Air at up to 0.7 MPa in a 20 mm bore must push a sliding finger out with 220 N and draw it back with 165 N, through a 10 mm hole with a lip seal. Taking the moving piece's front face, fully out, as datum: a 2 mm urethane ring of 9.2 mm bore lies against it as the front stop; the finger's T-slot (8.9 mm wide, 3 mm long, with a 5.1 mm neck 3 mm thick) has its floor 41.1 mm ahead; a 1 mm air hole in the bore wall lies 5.4 mm behind and must be open to the rear chamber; and a rear cushion waits 29.9 mm behind, for a stroke of 20.4 mm. It also carries a nitrile seal 20 x 14 x 2.24 and a slit rubber magnet 19 x 11.7 x 3.8, and 6,000 are needed a year.

Piston and rod are one turned piece of 303 stainless. Head, rod, lands and grooves come from one chucking and run true, and there is no joint to leak or loosen. The rod is then ground to 9.96 mm for its lip seal.

The order of the grooves follows from the air hole. The seal sits first, in a groove from 1.1 to 3.7 mm, so its rear edge clears the hole by about 1 mm. The magnet lies behind it. Magnet and rear flange are only 19 mm across, which lets air pass round them to the hole. With a length of 9.5 mm the stroke is 20.4 mm.

The rod ends in a head 8.3 mm wide and 2.8 mm long on a 4.5 mm neck, loose in the T-slot. At 220 N the neck sees 14 MPa. A 30 degree cone behind the neck leads the rod into its seal, and a 9.5 mm seat keeps the urethane ring in place.

CAD program (build123d, mm):

```python
"""Piston. Piston and rod are turned as one piece. The piston lies along +z from its front face, the rod along -z."""

from math import radians, tan
from build123d import *

REACH = 48.5
EDGE = 0.3  # broken edges and lead-ins
FINGER_L = 78
HOOK_L = 3
SLOT_L = 3
BORE_X = 62.6
ROD_D = 9.96
HEAD_D, HEAD_L, NECK_D, NECK_L, ROD_CONE_ANGLE = 8.3, 2.8, 4.5, 4.6, 30
BUMPER_T = 2
BUMPER_SEAT_D = 9.5
PISTON_D, PISTON_L, PISTON_X = 19.85, 9.5, BORE_X + BUMPER_T
PISTON_GROOVE_D, PISTON_GROOVE_Z, PISTON_GROOVE_W = 14, 1.1, 2.6
MAGNET_GROOVE_D, MAGNET_Z, MAGNET_GROOVE_W = 12, 4.5, 4
FLANGE_D = 19  # air passes round magnet and rear flange
ON_BASE = (Align.CENTER, Align.CENTER, Align.MIN)
ROD_L = PISTON_X - (FINGER_L - REACH - HOOK_L - (SLOT_L + HEAD_L) / 2)  # from the head's end to the piston


def rod_outline():
    """Radius and z from the hooked end to the piston's face at z = 0."""
    neck, cone = -ROD_L + HEAD_L, -ROD_L + HEAD_L + NECK_L
    cone_l = (ROD_D - HEAD_D) / 2 / tan(radians(ROD_CONE_ANGLE))
    return [(HEAD_D / 2 - EDGE, -ROD_L), (HEAD_D / 2, -ROD_L + EDGE), (HEAD_D / 2, neck), (NECK_D / 2, neck),
            (NECK_D / 2, cone), (HEAD_D / 2, cone), (ROD_D / 2, cone + cone_l), (ROD_D / 2, -BUMPER_T),
            (BUMPER_SEAT_D / 2, -BUMPER_T), (BUMPER_SEAT_D / 2, 0)]


with BuildPart() as piston:
    Cylinder(PISTON_D / 2, MAGNET_Z, align=ON_BASE)
    Cylinder(FLANGE_D / 2, PISTON_L, align=ON_BASE)
    rims = piston.edges().group_by(Axis.Z)
    chamfer(rims[0] + rims[-1], EDGE)
    with BuildSketch(Plane.XZ):
        with Locations((PISTON_GROOVE_D / 2, PISTON_GROOVE_Z)):
            Rectangle(PISTON_D / 2, PISTON_GROOVE_W, align=Align.MIN)
        with Locations((MAGNET_GROOVE_D / 2, MAGNET_Z)):
            Rectangle(PISTON_D / 2, MAGNET_GROOVE_W, align=Align.MIN)
    revolve(axis=Axis.Z, mode=Mode.SUBTRACT)
    with BuildSketch(Plane.XZ):
        Polygon((0, 0), (0, -ROD_L), *rod_outline(), align=None)
    revolve(axis=Axis.Z)

result = piston.part
```
